Behind the bumper of a floor robot sits an infrared receiver that looks for the charging dock. Design the window in front of it, which must pass infrared, hide what lies behind and take knocks from furniture. The bumper wall is round about the robot's centre, with an outer radius of 172.4 mm at height 25 and 173 mm at height 67.5, and is 2.3 mm thick. Its opening is cut straight from the front: 265 mm wide, from height 34.6 to 64, with 3 mm corners. The outside should be flush. The bumper moves back by 3.5 mm, and fixed ribs behind it, 18° and 36° to each side of straight ahead, reach out to radius 165.3 mm; the other fixed parts behind the window stay within 164.4 mm. Yearly need: 60,000.

Polycarbonate takes the knocks, and a black dye that passes infrared hides the receiver. The piece is injection moulded and opens along its height, which suits a shallow curve spanning 100° of arc. The ends of the pane lean by 0.3 mm over that height so that it draws.

The pane fills the opening with 0.1 mm of play, growing to 0.4 mm at the foot of its leaning ends, and follows the wall's outer surface. Behind it a flange 1.1 mm thick reaches up to 1.5 mm past the opening. That gives a land for the adhesive, and a knock from outside presses the flange away from the wall, so the bond has to hold it.

The flange's inner face is at a radius of about 169 mm. With the bumper fully in, it still clears the fixed parts by roughly half a millimetre at the tightest place.

The part in build123d (millimetres):

```python
"""Front window."""

import math
from build123d import *

DRAFT = 0.6
BODY_R, SKIN = 173, 2.2
BAND_Z = 67.5
BUMPER_Z = 25
WINDOW_HALF, WINDOW_Z0, WINDOW_Z1 = 132.5, 34.6, 64


def outline(*corners):
    """A face through corners (x, y) or rounded corners (x, y, radius); (x, y, "arc") is a point on an arc between its neighbours."""
    points, runs = [Vector(c[0], c[1]) for c in corners], []
    for k, c in enumerate(corners):
        before, here, after = points[k - 1], points[k], points[(k + 1) % len(points)]
        if len(c) == 2:
            runs.append([here])
        elif c[2] == "arc":
            runs.append([before, here, after])
        else:
            a, b = (before - here).normalized(), (after - here).normalized()
            half = math.radians(a.get_angle(b)) / 2
            runs.append([here + a * (c[2] / math.tan(half)), here + (a + b).normalized() * (c[2] / math.sin(half) - c[2]), here + b * (c[2] / math.tan(half))])
    edges = []
    for run, following in zip(runs, runs[1:] + runs[:1]):
        if len(run) == 3:
            edges.append(Edge.make_three_point_arc(*run))
        if (following[0] - run[-1]).length > 1e-5:
            edges.append(Edge.make_line(run[-1], following[0]))
    if sum(p.X * q.Y - q.X * p.Y for p, q in zip(points, points[1:] + points[:1])) < 0:
        return outline(*corners[::-1])
    return Face(Wire(edges))


def prism(sketch, z0, z1, draft=DRAFT):
    """The sketch drawn from z0 to z1; with draft it narrows toward z1."""
    way = Vector(0, 0, abs(z1 - z0))
    solid = Solid.extrude_taper(sketch, way, draft) if draft else Solid.extrude(sketch, way)
    return (solid if z1 > z0 else solid.mirror(Plane.XY)).translate((0, 0, z0))


def along_x(sketch, x0, x1, draft=0):
    """A sketch in (y, z) drawn from x0 to x1."""
    return prism(sketch, x0, x1, draft).rotate(Axis.X, 90).rotate(Axis.Z, 90)


def revolved(profile, start=0, end=360, at=(0, 0)):
    """A profile in (radius, z) turned about a vertical axis."""
    return Solid.revolve(outline(*profile).rotate(Axis.X, 90), end - start, Axis.Z).rotate(Axis.Z, start).translate((*at, 0))


def wall_profile(z0, lip=True):
    """The bumper wall's section, with a thinner lip on top."""
    low = BODY_R - 0.6
    return [(low, z0), (BODY_R, BAND_Z), (171.65, BAND_Z), (171.6, BAND_Z + 2.5), (BODY_R - SKIN - 0.15, BAND_Z + 2.5), (low - SKIN - 0.1, z0)]


(outer0, z0), (outer1, z1), *_, (inner1, z2), (inner0, _) = wall_profile(BUMPER_Z)

def pane(grow):
    y, low, high = WINDOW_HALF + grow, WINDOW_Z0 - grow, WINDOW_Z1 + grow
    return along_x(outline((0.3 - y, low, 3 + grow), (y - 0.3, low, 3 + grow), (y, high, 3 + grow), (-y, high, 3 + grow)), 100, 200)

with BuildPart() as p:
    add(revolved([(outer0, z0), (outer1, z1), (inner1 - 0.5, z2), (inner0 - 0.5, z0)], -60, 60) & pane(-0.1))
    add(revolved([(inner0, z0), (inner1, z2), (inner1 - 1.1, z2), (inner0 - 1.1, z0)], -60, 60) & pane(1.5))      # flange

result = p.part
```
